The rear of an unmanned aircraft's camera pod is a round barrel that shelters the radio and circuit boards. This is its right half; the halves are bonded along the vertical middle plane.

Datum: the front rim on the pod's axis; distances run rearward.

- The mouth slips over a spigot of 85.9 mm radius, behind a ring of 88 mm radius. Two M3 screws hold this half, 6 mm back, 45 degrees above and below the side.
- On top, 12 mm antenna bosses pass at 78.5 and 218.5 mm.
- Underneath, 16 mm mounting pegs pass at 42.5 and 102.5 mm, and a 12 mm connector at 69.5 mm.
- Inside, a 20 mm glass tape and the pegs' foot are bonded across the seam, and two plywood rings stiffen the wall at 150.5 and 240.5 mm.
- The contents reach 296 mm back. An 8 W radio, centred at 198.5 mm, needs air.
- Sun, dew and handling.
- 80 a year.

As one cup the barrel would be a draw over 320 mm deep with straight sides, which would thin the sheet badly and grip the tool. Half a barrel is only 87 mm deep and is widest at its edge, so it lifts off freely. I form it from polycarbonate, which stands knocks in handling, to a wall of 0.8 mm. Over the half barrel and the tool's front face the sheet stretches to about 1.9 times its flat area, so it starts 1.5 mm thick. It thins most toward the edges, where the first one must be measured. Grey paint made for polycarbonate keeps the sun from turning it brittle.

The outside radius is 87 mm, so the shell lies 1 mm below the ring in front. The rear end is dished over 62 mm, with a 50 mm knuckle that spares the sheet a sharp corner. The whole is 326.5 mm long and clears the contents by 30 mm.

Antennas, pegs and connector lie on the seam, so this half has half of each hole, with 0.5 to 1 mm of play across. Four 6 mm vents near the bottom, from 192 to 229 mm back, let air to the radio.

The model, in OpenSCAD:

```openscad
// Right barrel shell, built as the left one and mirrored.
//
// The origin lies on the pod's axis, 39.5 mm ahead of the front rim; x runs forward, y to the left and z up.

$fn = 96;

FREE_GLUE = 0.18;
PAIR_PLAY = 0.5;
PLUG_D = 12;
HULL = 0.8;
POD_R = 87;
POD_REAR = -366;
POD_DOME = 62;
POD_KNUCKLE = 50;
BAND_X = -25;
BAND_GAP = 5;
COLLAR_W = 12;
COLLAR_SPIGOT = 12;
PEG_X = [-82, -142];
PEG_D = 16;
POD_PLUG = [-109, 72];
POD_VENT_X = [-232, -244, -256, -268];
ANTENNA_X = [-258, -118];

BARREL_FRONT = BAND_X - BAND_GAP / 2 - COLLAR_W;
eps = 1;

function arc(centre, r, from, to, steps) =
    [for (i = [0:steps]) let (t = from + (to - from) * i / steps)
        centre + r * [cos(t), -sin(t)]];

// Half the section of a cylinder with a dished end, as [radius, x];
// with wall, the room inside it, which runs past the mouth.
module capsule(wall = 0) {
    start = BARREL_FRONT + (wall > 0 ? 8 : 0);
    shoulder = POD_REAR + POD_DOME;
    // the knuckle runs into a flatter crown
    turn = 2 * atan((POD_R - POD_DOME) / (POD_R + POD_DOME - 2 * POD_KNUCKLE));
    crown = (pow(POD_DOME, 2) + pow(POD_R - POD_KNUCKLE, 2) - pow(POD_KNUCKLE, 2))
        / (2 * (POD_DOME - POD_KNUCKLE));
    polygon(concat(
        [[0, start], [POD_R - wall, start]],
        arc([POD_R - POD_KNUCKLE, shoulder], POD_KNUCKLE - wall, 0, turn, 24),
        [for (i = [1:18]) let (t = turn + (90 - turn) * i / 18)
            [(crown - wall) * (i == 18 ? 0 : cos(t)),
             POD_REAR + crown - (crown - wall) * sin(t)]]
    ));
}

// A bore through the hull at x, turned by a from the top.
module radial(d, x, a, r = POD_R) {
    translate([x, 0, 0])
        rotate([a, 0, 0])
            translate([0, 0, r - 4])
                cylinder(d = d, h = 6);
}

// Band screws, antennas, pegs, socket and vents.
module barrel_holes() {
    for (a = [225, 315])
        radial(3.4, BARREL_FRONT - COLLAR_SPIGOT / 2, a, POD_R + 0.2);
    for (x = ANTENNA_X) radial(12.5, x, 0);
    for (x = PEG_X) radial(PEG_D + PAIR_PLAY, x, 180);
    radial(PLUG_D + 1, POD_PLUG[0], 180);
    for (x = POD_VENT_X) radial(6, x, 200);
}

// The left half of the formed hull, drilled.
module left_barrel_shell() {
    difference() {
        rotate([0, 90, 0])
            rotate_extrude(angle = 180, $fn = 240)
                difference() {
                    capsule();
                    capsule(HULL);
                }
        // glue gap at the seam
        translate([POD_REAR - eps, -eps, -POD_R - eps])
            cube([BARREL_FRONT - POD_REAR + 2 * eps, FREE_GLUE / 2 + eps, 2 * (POD_R + eps)]);
        barrel_holes();
    }
}

mirror([0, 1, 0]) left_barrel_shell();
```
